- Carries a drone's 1.5 mm equipment deck beside its central air duct, one on each side. Yearly need: 20.
- Datum: deck centre; x along the duct, y across, heights from the deck.
- Bulkheads stand on the deck with their inner faces at x = ±570 mm. Each has two M4 holes at y = 159 mm, 14 and 28 mm above the deck's top.
- The duct's flange, under the deck, reaches out to y = 144 mm.
- Small angles on top of the deck bridge the duct. Their ends are fastened through the deck at x = ±62, ±261 and ±437.5 mm, y = 157 mm.
- Cargo passes underneath: nothing may hang more than 87 mm below the deck.
- Load: 225 N, spread along the length, in a 3 g landing.
- Dry interior with cooling air. Every gram costs payload.

The load is small but the span is 1140 mm, so depth matters more than thickness. A channel of 0.8 mm 5052 sheet, 85 mm deep with 18 mm flanges, uses almost all the room above the cargo. Bending is 225 x 1140 / 8 = 32 N m. Through a lightening hole, that gives about 16 MPa.

The supports stand above the deck and the joist hangs below it. So at each end the web rises through a slot in the deck as an ear, and the ear's folded flange takes the two M4 screws in shear.

The flanges point away from the duct, with the back at y = 147 mm, 3 mm clear of the duct's flange. Twelve 45 mm holes lighten the web. The lower edge tapers over the last 150 mm, where bending fades. Rivet holes in the top flange join it to the deck and to the bridging angles. It is laser-cut and folded.

CAD program (CadQuery, mm):

```python
"""Duct joist. The origin is at mid-length on the outside of its back, level with the deck's underside: y = 0 here is y = 147 from the deck's centre."""

from math import sqrt
import cadquery as cq

BULK_X = 570
DECK_T = 1.5
JOIST_T, JOIST_H, JOIST_TAPER, JOIST_HEEL = 0.8, 85, 150, 30  # the height stays within the 87 above the cargo
JOIST_FLANGE, JOIST_GAUGE, JOIST_RELIEF, JOIST_CORNER = 18, 10, 4, 3  # the gauge runs from a joist's back to its rivets
JOIST_EAR = (26, 36)
JOIST_SCREW_Z = (14, 28)
JOIST_END_FLANGE, JOIST_END_GAUGE = 20, 12  # the ear's flange, with room for a socket on its nuts
JOIST_HOLE, JOIST_HOLE_PITCH = 45, 75  # lightening holes
DUCT_JOIST_RIVETS = (160, 350, 525)
STIFFENERS_AT = {62: 0, 261: 0, 437.5: 180}  # x of the bridging angles' end rivets; the second value, an angle's turn, isn't used here
CLEAR = {3: 3.2, 4: 4.5, 5: 5.5, 6: 6.6, 8: 9, 12: 12.5}
RIVET_HOLE = 4.1
SIDES = (1, -1)

JOIST_BACK = cq.Plane((0, 0, 0), (1, 0, 0), (0, 1, 0))  # y runs down it from the deck's underside


def folded_flange(plane, width, length):
    """A flange with its bend. The plane's origin is the fold's outer corner, at mid-width;
    x runs out along the flange and y back along the web."""
    t, lip = JOIST_T, 2 * JOIST_T
    inner, outer = lip - t / sqrt(2), lip - lip / sqrt(2)
    return (
        cq.Workplane(plane)
        .moveTo(lip, 0)
        .lineTo(length, 0)
        .lineTo(length, t)
        .lineTo(lip, t)
        .threePointArc((inner, inner), (t, lip))
        .lineTo(0, lip)
        .threePointArc((outer, outer), (lip, 0))
        .close()
        .extrude(width / 2, both=True)
        .faces(">Y")
        .edges(cq.selectors.ParallelDirSelector(plane.yDir))
        .fillet(JOIST_CORNER)
    )


def deck_joist(reach, rivets):
    """A channel under the deck. At each end its web rises through the deck as an ear, whose flange is screwed to a bulkhead."""
    t, top, lip = JOIST_T, -DECK_T - JOIST_EAR[1], 2 * JOIST_T
    end, ear, knee, middle = reach - lip, reach - JOIST_EAR[0], reach - JOIST_TAPER, (top + JOIST_HEEL) / 2

    # half of the web, with the relief beside its ear
    half = (
        cq.Workplane(JOIST_BACK)
        .moveTo(0, lip)
        .lineTo(ear - JOIST_RELIEF, lip)
        .threePointArc((ear - JOIST_RELIEF / 2, lip + JOIST_RELIEF / 2), (ear, lip))
        .lineTo(ear, top)
        .lineTo(end, top)
        .lineTo(end, JOIST_HEEL)
        .lineTo(knee, JOIST_H - lip)
        .lineTo(0, JOIST_H - lip)
        .close()
        .extrude(t)
        .edges("|Y and >Z")
        .edges("<X")
        .fillet(JOIST_CORNER)
    )

    # the ear's flange and its screw holes
    end_flange = folded_flange(
        cq.Plane((reach, 0, -middle), (0, 1, 0), (0, 0, 1)), JOIST_HEEL - top, JOIST_END_FLANGE
    )
    screws = (
        cq.Workplane("YZ", origin=(reach - t, 0, 0))
        .pushPoints([(JOIST_END_GAUGE, DECK_T + z) for z in JOIST_SCREW_Z])
        .circle(CLEAR[4] / 2)
        .extrude(t)
    )
    joist = half.union(end_flange.cut(screws)).mirror("YZ", union=True)

    # the channel's upper and lower flanges
    upper = folded_flange(cq.Plane((0, 0, 0), (0, 1, 0), (-1, 0, 0)), 2 * (ear - JOIST_RELIEF), JOIST_FLANGE)
    lower = folded_flange(cq.Plane((0, 0, -JOIST_H), (0, 1, 0), (1, 0, 0)), 2 * knee, JOIST_FLANGE)
    joist = joist.union(upper).union(lower)

    lightening = (
        cq.Workplane(JOIST_BACK)
        .center(0, JOIST_H / 2)
        .rarray(JOIST_HOLE_PITCH, 1, int(2 * knee / JOIST_HOLE_PITCH) + 1, 1)
        .circle(JOIST_HOLE / 2)
        .extrude(t)
    )
    rivet_holes = (
        cq.Workplane("XY")
        .pushPoints([(k * x, JOIST_GAUGE) for x in rivets for k in SIDES])
        .circle(RIVET_HOLE / 2)
        .extrude(-t)
    )
    return joist.cut(lightening).cut(rivet_holes)


result = deck_joist(BULK_X, (*DUCT_JOIST_RIVETS, *STIFFENERS_AT))
```
